On each side of a warehouse robot an emergency stop sits above a drive wheel, on one side with a reset button and a key switch beside it. This part holds them so that a 500 N kick goes into the frame and not into the plastic cover. Take x outward from the robot's centreline, y along it from the axle, and z up from the frame plate: the 22 mm buttons need a panel face at x 370, at z 87 and y −60, 0 and 60; the wheel fills x 277 to 343 and rises to z 44, through a plate opening 206 long; and just beyond both ends of that opening a laser beam must pass freely outside x 335 between z 7 and 27. Make 400 a year.

The buttons sit right over the opening, so the support has to straddle the wheel. A single 5 mm S235 strip, laser-cut and bent to a U, does it: the legs are 220 over their outer faces and stand on the plate just beyond the 206 opening, and are welded to it.

The feet run from x 280 to 335 and the legs stay inside 335 up to z 39, which leaves the laser beam free. Above that they widen outward to a 70 mm high panel at x 370, with three 22.3 holes. All three are cut in every piece, so one piece serves both sides.

A 500 N kick at the middle button bends the panel by at most 500 × 215 / 4 = 27 N·m. Across the hole 48 mm of the 5 mm plate remain, about 199 mm³: 135 MPa, against 235 at yield. The legs take the kick edgewise, at about 9 MPa.

The model, in CadQuery:

```python
"""Stop bracket. It straddles a drive wheel and carries the stop button, so that a kick goes into the chassis; its feet stand inboard of the scanners' beams. Here z = 0 is the floor, and the frame plate's top is at z = 168."""

import cadquery as cq

WIDTH = 750
STOP_Y = 0
BUTTON_Z = 255
BUTTON_HOLE = 22.3
RESET_Y = -60
KEY_Y = 60
PLATE_Z, PLATE_T = 160, 8
ESTOP_T, ESTOP_FACE, ESTOP_SPAN, ESTOP_H, ESTOP_FOOT, ESTOP_KNEE = 5, 370, 215, 70, (280, 335), 207
SIDES = (-1, 1)
PLATE_TOP = PLATE_Z + PLATE_T

ESTOP_LOW, ESTOP_HIGH = (BUTTON_Z + k * ESTOP_H / 2 for k in SIDES)
ESTOP_LEG = [(ESTOP_FOOT[1], ESTOP_HIGH), (ESTOP_FOOT[0], ESTOP_KNEE), (ESTOP_FOOT[0], PLATE_TOP), (ESTOP_FOOT[1], PLATE_TOP), (ESTOP_FOOT[1], ESTOP_KNEE), (ESTOP_FOOT[1] + ESTOP_LOW - ESTOP_KNEE, ESTOP_LOW)]


def block(face, span, r):
    """A block from the feet's back to the given face, with its front corners rounded."""
    return (
        cq.Workplane("XY", origin=(ESTOP_FOOT[0], 0, PLATE_TOP))
        .box(face - ESTOP_FOOT[0], span, ESTOP_HIGH - PLATE_TOP, centered=(False, True, False))
        .edges("|Z and >X")
        .fillet(r)
    )


strip = block(ESTOP_FACE, ESTOP_SPAN + ESTOP_T, 2 * ESTOP_T).cut(
    block(ESTOP_FACE - ESTOP_T, ESTOP_SPAN - ESTOP_T, ESTOP_T)
)
outline = (
    cq.Workplane("XZ")
    .polyline(ESTOP_LEG + [(WIDTH / 2, ESTOP_LOW), (WIDTH / 2, ESTOP_HIGH)])
    .close()
    .extrude(ESTOP_SPAN, both=True)
)
buttons = (
    cq.Workplane("YZ", origin=(ESTOP_FACE, 0, BUTTON_Z))
    .pushPoints([(y, 0) for y in (RESET_Y, STOP_Y, KEY_Y)])
    .circle(BUTTON_HOLE / 2)
    .extrude(-ESTOP_T)
)

result = strip.intersect(outline).cut(buttons)
```
